This piece ties the two side rails of a wooden toy car together at the rear and carries the post for its propeller motor. Datum: the middle of the piece.

The rails' inner faces lie at ±20 mm. The rails are 10 mm square and on the same level. One 6 x 20 mm beech dowel at each end joins it to them, sitting 6 mm deep in the rail on the centreline. The post is also 10 mm square and stands centred on the top face. It is held by a third dowel of the same size, 10 mm of which goes up into the post.

When the car hits a wall, 20 N pushes forwards on the motor, 53.5 mm above the top face. A child glues the joints on a table, without measuring. 30,000 a year, used indoors.

About the centreline, the wall hit gives 20 x 58.5 = 1,170 N mm of twist, half of it to each end. A glued 10 mm square end sees 585/(0.208 x 10³) = 2.8 MPa, so pine strip of the rails' own section will do. It is sawn to 40 mm, the distance between the rails.

Each end hole is 14.5 mm deep: the dowel's remaining 14 mm and 0.5 mm for glue. The post's hole goes right through. That gives its dowel the full 10 mm of depth, and the table under the frame stops the dowel flush.

The three holes nearly meet. With the drill's point, each end hole stops 3.7 mm from the middle, and the post's hole has a 3 mm radius, so 0.7 mm remains. No dowel bears on that sliver. The 2 mm of pine before and behind the post's dowel is the part to test.

The model, in CadQuery:

```python
"""Rear cross member."""

import math
import cadquery as cq

STICK, STICK_R = 10, 0.5  # planed strip with eased edges
FRAME_W = 60
CROSS_L = FRAME_W - 2 * STICK
DOWEL_D = 6
DOWEL_L = 20
GLUE_ROOM = 0.5
DOWEL_IN_RAIL, DOWEL_LEAD, DRILL_POINT = 6, 0.3, 118  # each hole has a lead-in, and ends in the drill's point
CROSS_HOLE_L = DOWEL_L - DOWEL_IN_RAIL + GLUE_ROOM


def strip(length, along):
    """A length of planed strip, about the origin of the plane that it runs square to."""
    section = cq.Sketch().rect(STICK, STICK).vertices().fillet(STICK_R).reset()
    return cq.Workplane(along).placeSketch(section).extrude(length / 2, both=True)


def dowel_hole(depth):
    """Drilled down from the origin, at full size to the depth."""
    r = DOWEL_D / 2
    point = r / math.tan(math.radians(DRILL_POINT / 2))
    return (
        cq.Workplane("XZ")
        .polyline([(0, 0), (0, -depth - point), (r, -depth), (r, -DOWEL_LEAD), (r + DOWEL_LEAD, 0)])
        .close()
        .revolve(360, (0, 0), (0, 1))
    )


def make_front_cross_member():
    """Grain along y."""
    member = strip(CROSS_L, "XZ")
    for side in (-1, 1):
        hole = dowel_hole(CROSS_HOLE_L).rotate((0, 0, 0), (1, 0, 0), -90 * side)
        member = member.cut(hole.translate((0, side * CROSS_L / 2, 0)))
    return member


member = make_front_cross_member()
member = member.cut(dowel_hole(STICK).translate((0, 0, STICK / 2)))  # the mast's dowel goes right through

result = member
```
